- Carries a 50 W servomotor in a robot's forearm and lets it move to tighten a toothed belt. The arm has two such motors, and one plate must serve both.
- Datum: motor shaft; x along the forearm, y across it.
- Motor: 38 mm square, 30 mm pilot, four M3 screws on a 45 circle coming through its 5 mm flange.
- Forearm: four M3 threads at x -25, y -9 and 0, and at x 25, y ±9. The belt leaves toward -x and straddles the first two.
- Travel: 1.5 mm each way along x.
- Room: 66 mm long; 40 mm high at the motor, from x -21.7 to 21.5, and 30 mm beyond, at the screws.
- Belt load on the shaft up to 100 N.
- 2,000 plates a year.

This is a flat part with holes, so it is laser cut from 3 mm S235, tapped in a jig and zinc plated. Steel matters here because the motor's screws thread straight into the plate. In 3 mm an M3 gets six turns, and no nuts are needed where a spanner would not reach.

The outline is a cross. A middle 38.6 mm square backs the motor, and a strip of 61 x 27 mm reaches the forearm's screws within the lower room there. Corners are rounded to 2.5 mm.

A 30.3 mm hole takes the motor's pilot. The four slots are 3.4 mm wide with 3 mm between end centres, which allows 1.5 mm of travel each way. They lie at the forearm's uneven screw spots, so the two front screws stay between the belt's runs. Washers bridge the slots.

The travel toward +x sets the middle's length. With a middle 40 mm long, the plate misses that travel by 0.2 mm: a rounded inner corner meets the step in the room after 1.3 mm, and at 1.5 mm the middle itself would touch. A length of 38.6 mm leaves about 0.5 mm at full travel.

The model, in CadQuery:

```python
"""Wrist motor plate."""

import cadquery as cq

PLATE = 3.04
CLEAR = {2.5: 2.9, 3: 3.4, 4: 4.5, 5: 5.5, 6: 6.6}
SMALL_MOTOR = {"pilot": 30, "pcd": 45, "m": 3}  # the 50 W motor; both have this flange
TENSION = 1.5  # a motor plate slides so far each way
WRIST_SLOTS = [(-25, -9), (-25, 0), (25, -9), (25, 9)]  # the front screws stand between the belt's runs


def motor_plate(shape, motor, slots, m):
    """Carries a motor, and slides in its slots to tighten the belt"""
    return (
        shape.faces(">Z")
        .workplane(origin=(0, 0, 0))
        .hole(motor["pilot"] + 2 * 0.15)
        .pushPoints(slots)
        .slot2D(2 * TENSION + CLEAR[m], CLEAR[m])
        .cutThruAll()
        .polarArray(motor["pcd"] / 2, 45, 360, 4)
        .hole(motor["m"])
    )


shape = (
    cq.Workplane("XY")
    .rect(38.6, 38.6)  # short enough along x to clear the forearm's step at full travel
    .extrude(PLATE)
    .union(cq.Workplane("XY").rect(61, 27).extrude(PLATE))
    .edges("|Z")
    .fillet(2.5)
)

result = motor_plate(shape, SMALL_MOTOR, WRIST_SLOTS, 3)
```
